- Thumb key on top of a leg brace. The wearer turns it, without tools, to raise or lower the brace's support.
- Datum: the ledge it rests on at the lowest setting; distances upward along its axis, in mm.
- It drives a 5 mm threaded rod that reaches up to 16.5. A 2 × 10 spring pin crosses both at 6.5.
- Turning takes about 0.2 N·m and lifts tab and rod together.
- It must stop against the ledge at the bottom, and after 12 of lift against a fixed face at 14.
- From that face up to the brace's rim at about 18 it passes through a slot 10.4 wide.
- Above the rim fingers have a notch that is 26 wide at height 27.
- Outdoors, rain and sweat. 5,000 a year.

The fingers need a flat to turn, the slot needs a round shank, and the stops need a shoulder. One moulding in PA6-GF30 gives all three.

The blade is 13 mm wide and 4.4 mm thick, and rises to 43.5 mm, well clear of the rim. At 0.2 N·m each finger presses with about 15 N on its edge.

The shank is 10 mm in diameter and turns in the 10.4 mm slot. At its foot a flange 13 mm across and 2 mm thick cannot pass the slot. With the upper face at 14 mm, that thickness leaves exactly 12 mm of lift.

The bore fits the rod closely, and the pin carries the torque: 0.2 N·m across a 5 mm rod is 40 N at each side. The bore runs on 11 mm past the rod's end, so that the shank has an even wall of about 2.5 mm instead of a thick core. A ring 12.4 mm across marks the foot of the blade.

CAD program (CadQuery, mm):

```python
"""Tab."""

import math
import cadquery as cq

ROD_D = 5
ROD_TOP = 286
NUT_H = 4.7
NUT_Z = 262.5
RIB_T = 2
REST_Z = NUT_Z + NUT_H + 0.3 + RIB_T  # the tab's flange rests here at the lowest setting
TAB_TOP, TAB_W, TAB_T = 313, 13, 4.4
TAB_SHANK_D, TAB_SHANK_TOP = 10, 301.5
TAB_RING_D, TAB_RING_Z, TAB_RING_H = 12.4, 290, 2.5
TAB_FLANGE_D, TAB_FLANGE_H = 13, 2
TAB_PIN_D = 2
TAB_PIN_Z = 276
TAB_BORE_OVER = 11


def tan(degrees):
    return math.tan(math.radians(degrees))


def rounded(corners):
    """A closed outline through corners (x, y, radius)."""
    points = [c[:2] for c in corners]
    sketch = cq.Sketch().polygon(points + points[:1])
    for x, y, radius in corners:
        if radius:
            sketch = sketch.reset().vertices(cq.NearestToPointSelector((x, y, 0))).fillet(radius)
    return sketch.reset()


def tab_body():
    """Thumb key of the adjuster; z = 0 is the underside of its flange."""
    flange, shank, ring = TAB_FLANGE_D / 2, TAB_SHANK_D / 2, TAB_RING_D / 2
    z0, z1, top = TAB_RING_Z - REST_Z, TAB_RING_Z + TAB_RING_H - REST_Z, TAB_SHANK_TOP - REST_Z
    stem = (
        cq.Workplane("XZ")
        .placeSketch(rounded([(0, 0, 0), (flange, 0, 0), (flange, TAB_FLANGE_H - 0.08, 0), (shank, TAB_FLANGE_H, 0), (shank, z0, 0), (ring, z0 + 0.3, 0.6), (ring, z1 - 0.3, 0.6),
                              (shank, z1, 0), (shank - 0.3, top, 0.8), (0, top + 0.4, 0)]))
        .revolve(360, (0, 0, 0), (0, 1, 0))
    )
    blade = (
        cq.Workplane("XZ")
        .placeSketch(rounded([(-TAB_W / 2, z1 - 1, 0.5), (TAB_W / 2, z1 - 1, 0.5), (TAB_W / 2, TAB_TOP - REST_Z, 2), (-TAB_W / 2, TAB_TOP - REST_Z, 2)]))
        .extrude(TAB_T / 2, both=True, taper=6)
    )
    return stem.union(blade)


def tab_bore():
    depth = ROD_TOP - REST_Z + TAB_BORE_OVER
    return cq.Workplane(obj=cq.Solid.makeCone(ROD_D / 2 + 0.03 + (depth + 1) * tan(0.5), ROD_D / 2 - 0.03, depth + 1, cq.Vector(0, 0, -1)))


pin_hole = (
    cq.Workplane("XZ", origin=(0, 0, TAB_PIN_Z - REST_Z))
    .circle(TAB_PIN_D / 2)
    .extrude(TAB_FLANGE_D / 2, both=True)
)

result = tab_body().cut(tab_bore()).cut(pin_hole)
```
